A brush motor drives a roller brush at the same speed, 500 rpm, through an 06B-1 chain: pitch 9.525, rollers 6.35, 5.72 between the inner plates, plates 8.2 high. The same wheel goes on both shafts, so 400 a year.

Both shafts are 14 mm, with a 5 x 5 x 14 key set 3 deep. They end level, 17 beyond a shoulder on the brush's shaft; the motor's shaft has no shoulder. The chain's middle runs 14.65 from the shoulder.

Torque is 3.4 N m, with peaks of 6.8 when the brush jams. A splash cover surrounds the drive. Its 4 mm screws pass the chain with their axes 28.1 from the line between the shafts at the nearest, and the chain needs 3 mm of air there. The cover's face is 30 from the shoulder. The chain is greased, but damp gets in.

The cover screws settle the size. With 12 teeth the chain runs at a radius of 18.4, and its plates reach 22.5, which leaves 3.6 to the screw. Thirteen teeth would leave 2.1, and fifteen would touch.

At the 6.8 N m peak the chain pulls with 370 N, and the key presses on the hub with about 54 MPa. C45 steel carries that, and zinc keeps off the damp.

The teeth are 5.3 wide, to enter the chain's 5.72. Their sides taper by 1.2 over the outer 4.5 mm, so the plates find their way on. The gaps follow ISO 606.

A 26 mm hub, 12 long, puts the teeth on the chain line and stays 0.7 inside the plates' path: each plate lies straight across two gaps, and its inner edge comes down to a radius of 13.7 at the middle. An M5 thread in it, a quarter turn from the keyway, takes a set screw against sliding.

The blank is turned and bored in one setting, so that the teeth run true; then the gaps are milled and the keyway broached.

CAD program (OpenSCAD, mm):

```openscad
// Sprocket.

$fn = 96;
eps = 0.01;

KEY_W = 5;
KEYWAY = 2.3;
MOTOR_SHAFT_D = 14;
CHAIN_PITCH = 9.525;
SPROCKET_TEETH = 12;
CHAIN_ROLLER = 6.35;
SPROCKET_W = 5.3;
SPROCKET_OD = 41;
SPROCKET_HUB_D = 26;
SPROCKET_HUB = 12;
// ISO 606 gap; the teeth's tapered sides lead the chain's plates on
TOOTH_SEAT_ANGLE = 130;
TOOTH_FLANK_R = 11;
TOOTH_RELIEF = 1.2;
TOOTH_RELIEF_H = 4.5;
SPROCKET_R = CHAIN_PITCH / 2 / sin(180 / SPROCKET_TEETH);
BORE_CHAMFER = 0.3;
SET_SCREW_D = 5;
width = SPROCKET_HUB + SPROCKET_W;

function polar(r, a) = r * [cos(a), sin(a)];

module bore(d, z0, z1, c) {
    rotate_extrude()
        polygon([
            [0, z0 - eps], [d / 2 + c + eps, z0 - eps], [d / 2, z0 + c],
            [d / 2, z1 - c], [d / 2 + c + eps, z1 + eps], [0, z1 + eps]
        ]);
}

module keyway(d, z0, z1) {
    translate([0, -KEY_W / 2, z0 - eps])
        cube([d / 2 + KEYWAY, KEY_W, z1 - z0 + 2 * eps]);
}

module sprocket_outline() {
    seat = CHAIN_ROLLER / 2 + 0.1;
    step = 360 / SPROCKET_TEETH;
    roller = [SPROCKET_R, 0];
    way = 180 - TOOTH_SEAT_ANGLE / 2;  // from a roller's centre to where its seat meets the flank
    centre = roller + polar(seat + TOOTH_FLANK_R, way);
    rise = SPROCKET_OD / 2 - 0.1 - centre * polar(1, step / 2);
    foot_a = way - 180;
    tip_a = step / 2 - 90 + asin(rise / TOOTH_FLANK_R);

    n = 12;
    m = 36;
    flank = [for (i = [0:n]) centre + polar(TOOTH_FLANK_R, foot_a + (tip_a - foot_a) * i / n)];
    gap = concat(
        [for (i = [n:-1:0]) [flank[i].x, -flank[i].y]],
        [for (i = [1:m - 1]) roller + polar(seat, 360 - way - TOOTH_SEAT_ANGLE * i / m)],
        flank
    );
    polygon([
        for (k = [0:SPROCKET_TEETH - 1], p = gap)
            [p.x * cos(k * step) - p.y * sin(k * step),
             p.x * sin(k * step) + p.y * cos(k * step)]
    ]);
}

module tooth_relief(z, inward) {
    rotate_extrude()
        polygon([
            [SPROCKET_OD / 2 - TOOTH_RELIEF_H, z],
            [SPROCKET_OD / 2 - TOOTH_RELIEF_H, z - inward * eps],
            [SPROCKET_OD / 2, z - inward * eps],
            [SPROCKET_OD / 2, z + inward * TOOTH_RELIEF]
        ]);
}

module sprocket_holes() {
    translate([0, SPROCKET_HUB_D / 2 + eps, SPROCKET_HUB / 2])
        rotate([90, 0, 0])
            cylinder(d = SET_SCREW_D, h = (SPROCKET_HUB_D - MOTOR_SHAFT_D) / 2 + 1 + eps);
}

difference() {
    union() {
        cylinder(d = SPROCKET_HUB_D, h = SPROCKET_HUB + eps);
        translate([0, 0, SPROCKET_HUB])
            linear_extrude(SPROCKET_W)
                sprocket_outline();
    }
    tooth_relief(SPROCKET_HUB, 1);
    tooth_relief(width, -1);
    bore(MOTOR_SHAFT_D, 0, width, BORE_CHAMFER);
    keyway(MOTOR_SHAFT_D, 0, width);
    sprocket_holes();
}
```
